Our immersed pump has an impeller with vanes that are open underneath. Design the piece that closes them and leads inlet water to them. It turns with the wheel for life.

Measure downward in mm from the impeller disc's lower face, on the shaft axis.

- Impeller: polypropylene with 30% glass, 100 across. Six round-ended vanes, 2.2 thick at the tips, reach 8.5 down. Their centre lines are arcs through radius 17 at 0°, 32 at -55° and 47.4 at -92°, seen from above. The water passages must be 7 high.
- Shaft end: 16 washer; nut, 15 across corners, to 20.8; 8 thread to 23.
- Casing: floor at 11.6; inlet bore 34.4 there, narrowing to 33.8 at 27.6; nearest side wall at radius 52.

Speed is 2,800 rpm, flow 36 L/min, water 5 to 30 °C. Side thrust can move the wheel 0.2. Little may leak back. We need 4,000 a year.

The shroud is moulded in the impeller's own material, polypropylene with 30% glass, so that the two can be welded ultrasonically.

It is a 3 mm disc, 100 mm across, with six grooves for the vane tips. The passages are 7 mm high and the vanes 8.5 mm, so each tip enters by 1.5 mm. The first 0.6 mm of groove is 2.2 mm wide and locates the vane. Below that it narrows to 1.7 mm, and the weld melts about 0.25 mm on each side. The groove is 1.75 mm deep, which leaves room for melt under the tip.

A neck runs 13 mm down from the disc into the casing's bore, with 0.5 mm of clearance all round. If the wheel moves 0.2 mm, 0.3 mm remains. Water leaking back must pass 11 mm of this narrow gap.

The 28 mm eye leaves about 408 mm² round the washer, so 36 L/min flows at 1.5 m/s.

The model, in build123d:

```python
"""Impeller shroud. z = 0 is its upper face, 7 mm below the impeller disc's lower face; z points up."""

from math import cos, radians, sin
from build123d import *

WALL = 3  # thickness of the disc
IMPELLER_R = 50
EYE_R = 14
VANES = 6
VANE_SEAT = 1.5
NECK_L = 16
NECK_GAP = 0.5
VANE_TIP, WELD_LEAD, WELD_SHEAR = 2.2, 0.6, 0.25  # shear joint: each groove first locates its vane, then is tight by this on both sides
INLET_R = 17
CUT = Mode.SUBTRACT


def polar(r, angle):
    return r * cos(radians(angle)), r * sin(radians(angle))


def turned(*outline):
    """A solid of revolution about Z, from (radius, z) corners."""
    with BuildPart() as body:
        with BuildSketch(Plane.XZ):
            Polygon(*outline, align=None)
        revolve(axis=Axis.Z)
    return body.part


def vanes(thick):
    with BuildSketch() as vane:  # curved backward, for an anticlockwise turn seen from above
        with BuildLine():
            arc = ThreePointArc(polar(EYE_R + 3, 0), polar(32, -55), polar(IMPELLER_R - 2.6, -92))
        SlotArc(arc, thick)
    with BuildSketch() as wheel:
        with PolarLocations(0, VANES):
            add(vane.sketch)
    return wheel.sketch


neck = INLET_R - NECK_GAP
with BuildPart() as shroud:
    add(turned((EYE_R + 1, 0), (IMPELLER_R, 0), (IMPELLER_R, -WALL), (neck + 0.25, -WALL), (neck, -NECK_L), (EYE_R - 0.3, -NECK_L), (EYE_R, -1)))
    extrude(vanes(VANE_TIP), -WELD_LEAD, mode=CUT)  # stepped grooves that the vanes are welded into, with room for the melt under their tips
    extrude(vanes(VANE_TIP - 2 * WELD_SHEAR), -VANE_SEAT - WELD_SHEAR, mode=CUT)

result = shroud.part
```
